- Closes the back of a small white cube. The user opens it with a fingernail about twice a year to change the cell.
- Datum: cube centre, x forward, z up, mm.
- Body: 34.5 square with 3 mm edge radii, ends at x = −14.25. Its mouth is 31.8 square, with a 2 mm corner filled at −y, −z.
- Grooves in the mouth, top and bottom: 11 wide, 0.25 deep, at x = −13.65, centred on y = −2.
- Cell, 15.6 across and 27 long, stands upright at x = −7.9, y = −7.5. It must not fall back.
- Circuit board edge at x = −15.3, y = 12.4 to 13.2; it slides out rearward unless stopped.
- Motor end at x = −15.4, axis at y = 5.4, z = −9.4; also to be stopped.
- Indoors, −10 to 45 °C; may be dropped.
- Yearly need: 300,000.

Opening by nail without tools calls for a snap fit, and ABS bends enough for one. The cover is a single moulding that continues the body's 3 mm edge radius, so the joint lies where the radius begins.

The floor is 1.2 mm thick, which leaves the cell 0.35 mm. A lip 2.2 mm long enters the mouth, with one corner cut to match the filled one. Under motor and board it is only 1 mm long, so it swings past them when the cover is prised off.

The two beads stand 0.29 mm high and catch the wall by about 0.23 mm. They ramp at 25° to go on and 50° to hold, so the cover snaps on easily and still lets go. A nail notch, 6.6 mm wide, lies at top and bottom.

Ribs inside stop 0.3 mm short of cell, board and motor: close enough to keep them in place, without holding the cover open.

CAD program (build123d, mm):

```python
"""Rear cover."""

from math import cos, radians, sin, tan
from build123d import *

CUBE = 34.5
HALF = CUBE / 2
EDGE_R = 3.0
SEAM_X = EDGE_R - HALF  # the rear cover begins where the edge radius does
DRAFT = 0.5
ROOM_R = 1.2
KEY = 2.0  # one corner of the cavity is filled, so cover and drive go in one way only
EMBED = 0.2  # beads and board stops reach this far into the wall
NOTCH_W, NOTCH_L, NOTCH_DEEP = 6.6, 0.7, 0.8  # nail notch
COVER_FLOOR_X = -16.05
LIP, LIP_T, LIP_L = 15.85, 1.0, 2.2
SHORT_LIP_L, SHORT_LIP_Y = 1.0, 3.2  # under motor and board
BEAD_X = -13.65
BEAD_Y = -2.0
BEAD_W = 10.0
BEAD_H = 0.29
BEAD_TOP, ON_ANGLE, HOLD_ANGLE = 0.4, 25, 50
BOARD_STOP_W, MOTOR_STOP_W = 3.0, 4.0
STOP_PLAY = 0.3  # the cover stands this far off cell, board and motor
RIB_T = 1.1
MOTOR_PINION, FIRST_WHEEL = (0.3, 9, 0.45), (0.3, 48, -0.45)
THIRD_PINION, OUTPUT_WHEEL = (0.5, 10, 0.4), (0.5, 30, 0.1)
OUTPUT_FLOAT = 0.07


def pitch_r(gear):
    return gear[0] * gear[1] / 2


def centres(pinion, wheel):
    return pitch_r(pinion) + pitch_r(wheel) + pinion[0] * (pinion[2] + wheel[2])


def step(start, length, angle):
    """The point that lies a length from start, at an angle."""
    return (start[0] + length * cos(radians(angle)), start[1] + length * sin(radians(angle)))


OUTPUT_ANGLE = 217
MOTOR_ANGLE = -27
OUTPUT_AT = (5.9, 0.6)
FIRST_AT = step(OUTPUT_AT, centres(THIRD_PINION, OUTPUT_WHEEL) - OUTPUT_FLOAT, OUTPUT_ANGLE)
MOTOR_AT = step(FIRST_AT, centres(MOTOR_PINION, FIRST_WHEEL), MOTOR_ANGLE)
FRAME_X = 0.2
ROOT_R = 0.4
MOTOR_L = 15.0
MOTOR_BOSS_L = 0.6
CELL_D = 15.6
CELL_X = -7.9
CELL_Y = -7.5
SADDLE_Z = 6.0
SADDLE_W = 11.0
COVER_SADDLE_H = 1.5
BOARD_W = 15.5


def across(x):
    """The plane square to X at x; its own axes are Y and Z."""
    return Plane.YZ.offset(x)


def keyed(width, height, radius, key=KEY):
    """A rounded rectangle with its lower left corner cut off."""
    with BuildSketch(mode=Mode.PRIVATE) as outline:
        Rectangle(width, height)
        chamfer(outline.vertices().sort_by_distance((-width, -height))[0], key)
        if radius:
            fillet(outline.vertices(), radius)
    return outline.sketch


def rim_edges(part, x, around, within):
    """The edges at level x that lie within a distance of any of the (y, z) points."""
    return part.edges().filter_by(lambda edge: all(
        abs(point.X - x) < 1e-4 and any((point - Vector(x, *at)).length < within for at in around) for point in (edge @ 0, edge @ 0.5)))


def bead_section(height, top):
    """A snap bead or its groove, from the rear edge of its top."""
    with BuildSketch(mode=Mode.PRIVATE) as outline:
        Polygon((-(height + EMBED) / tan(radians(HOLD_ANGLE)), -EMBED), (top + (height + EMBED) / tan(radians(ON_ANGLE)), -EMBED),
                (top, height), (0, height), align=None)
    return outline.sketch


with BuildPart() as cover:
    Box(CUBE, CUBE, CUBE)
    fillet(cover.edges(), EDGE_R)
    split(bisect_by=across(SEAM_X), keep=Keep.BOTTOM)
    # Keyed lip with a lead-in
    with BuildSketch(across(SEAM_X)):
        add(keyed(2 * LIP, 2 * LIP, ROOM_R + 0.1))
    extrude(amount=LIP_L, taper=DRAFT)
    chamfer(cover.edges().group_by(Axis.X)[-1], 0.25)
    with BuildSketch(across(SEAM_X + LIP_L)):
        add(keyed(2 * (LIP - LIP_T), 2 * (LIP - LIP_T), ROOM_R - 0.4, KEY - 0.6))
    extrude(amount=COVER_FLOOR_X - SEAM_X - LIP_L, taper=DRAFT, mode=Mode.SUBTRACT)
    fillet(rim_edges(cover, COVER_FLOOR_X, [(0, 0)], CUBE), ROOT_R)
    # The lip is short under motor and board, so it swings past them as the cover is prised off
    with Locations((SEAM_X + SHORT_LIP_L, SHORT_LIP_Y, 2 * LIP_T - LIP)):
        Box(LIP_L, HALF, EDGE_R, align=(Align.MIN, Align.MIN, Align.MAX), mode=Mode.SUBTRACT)
    # Snap beads: a gentle ramp to go on, a steeper one that holds and lets go under a nail
    with BuildSketch(Plane.XZ.offset(-BEAD_Y)):
        with Locations((BEAD_X, LIP)):
            add(bead_section(BEAD_H, BEAD_TOP))
        mirror(about=Plane.XZ)
    extrude(amount=BEAD_W / 2, both=True)
    # Saddles behind the cell
    with BuildSketch(across(COVER_FLOOR_X)):
        with Locations((CELL_Y, -SADDLE_Z), (CELL_Y, SADDLE_Z)):
            Rectangle(SADDLE_W, RIB_T)
    extrude(amount=COVER_SADDLE_H)
    with BuildSketch(Plane.XY):
        with Locations((CELL_X, CELL_Y)):
            Circle(CELL_D / 2 + STOP_PLAY)
    extrude(amount=SADDLE_Z + RIB_T, both=True, mode=Mode.SUBTRACT)
    # Stops that keep the board in its slots
    with BuildSketch(across(COVER_FLOOR_X)):
        with Locations((LIP - LIP_T - BOARD_STOP_W / 2 + EMBED, 0)):
            with GridLocations(0, 2 * SADDLE_Z, 1, 2):
                Rectangle(BOARD_STOP_W, RIB_T)
    extrude(amount=FRAME_X - BOARD_W - STOP_PLAY - COVER_FLOOR_X)
    # Stop behind the motor
    with BuildSketch(across(COVER_FLOOR_X)):
        with Locations(MOTOR_AT):
            Rectangle(RIB_T, MOTOR_STOP_W)
    extrude(amount=FRAME_X - MOTOR_L - MOTOR_BOSS_L - STOP_PLAY - COVER_FLOOR_X)
    # Nail notches
    with Locations((SEAM_X, 0, HALF), (SEAM_X, 0, -HALF)):
        Box(NOTCH_L, NOTCH_W, 2 * NOTCH_DEEP, align=(Align.MAX, Align.CENTER, Align.CENTER), mode=Mode.SUBTRACT)

result = cover.part
```
